- One of two upright guides that keep a vacuum chamber's lid level as it rises and sinks by 120 mm, fifty times an hour.
- Datum: the upper face of the lid's top, with the lid down. The guide stands on it, 85 mm to one side of the lifting cylinder.
- It runs in a ball bush for 20 mm shafts, held by a bridge, from 186 to 228 mm above the datum. Two screws hold the bush's flange from above; its hole in the bridge is at least 32 mm wide.
- The lid's top is 25 mm stainless steel and is the vacuum wall. A hole in it may be 19 mm deep at most.
- The cylinder carries the lid's weight, under 50 kg, through a floating joint. The guides take only tilt and side forces.
- Flux vapour gets to it and lubrication is sparse. It must be replaceable with the bridge in place.
- 80 a year.

The bush's balls run straight on the rod, so it has to be hard and ground. I start from bought 20 mm hardened shafting and turn only the ends. Hard chrome protects it from flux vapour where grease is scarce.

The length follows from the lowered lid. The bush then ends 228 mm above it, and a 240 mm rod still stands 12 mm out at the top, chamfer included, so the balls keep their full track. With the lid up, the bush comes down to 66 mm.

At the foot is an M12 stud, 16 mm long, for a blind hole that leaves the vacuum wall closed. The 20 mm shoulder above it seats on the lid and sets the rod upright. The stud's top 3.5 mm are a 9.6 mm undercut, which lets the shoulder seat fully; 12.5 mm of thread are left.

Two flats, 17 mm apart, take a spanner between 4 and 16 mm above the lid. The bush never comes nearer to them than 50 mm.

To change the rod with the bridge in place, lower the lid, unscrew the bush and lift it off over the rod's top. The rod then goes out and in through the bush's hole. Don't push it through the bush: the shoulder's lower edge and the ends of the flats are sharp and would catch the balls.

CAD program (build123d, mm):

```python
"""Lid rod."""

from build123d import *

LID_ROD = (20, 240, 12, 16)
SIDES = (-1, 1)
CUT = Mode.SUBTRACT
COARSE = {3: 0.5, 4: 0.7, 5: 0.8, 6: 1, 8: 1.25, 10: 1.5, 12: 1.75, 16: 2, 20: 2.5}


def both(size, about=0):
    return about - size, about + size


def block(xs, ys, zs, mode=Mode.ADD):
    with Locations(tuple(sum(span) / 2 for span in (xs, ys, zs))):
        Box(*(abs(b - a) for a, b in (xs, ys, zs)), mode=mode)


def turned(profile, place=Location(), mode=Mode.ADD):
    """A profile of (radius, z), revolved about the z of place."""
    with BuildSketch(Plane(place * Plane.XZ.location)) as sketch:
        Polygon(*profile, align=None)
    revolve(sketch.sketch, place.z_axis, mode=mode)


def make_guide_rod(d, length, thread, thread_length, flats_z=10):
    """Its shoulder seats on z = 0; a spanner takes its flats."""
    r, relief, neck = d / 2, 2 * COARSE[thread], round(thread / 2 - 0.7 * COARSE[thread], 1)
    with BuildPart() as part:
        turned([(0, -thread_length), (neck, -thread_length), (thread / 2, thread / 2 - neck - thread_length), (thread / 2, -relief), (neck, -relief), (neck, 0),
                (r, 0), (r, length - 1.5), (r - 1.5, length), (0, length)])
        for s in SIDES:
            block(both(d), (s * (r - 1.5), s * d), both(6, flats_z), CUT)
    return part.part


result = make_guide_rod(*LID_ROD)
```
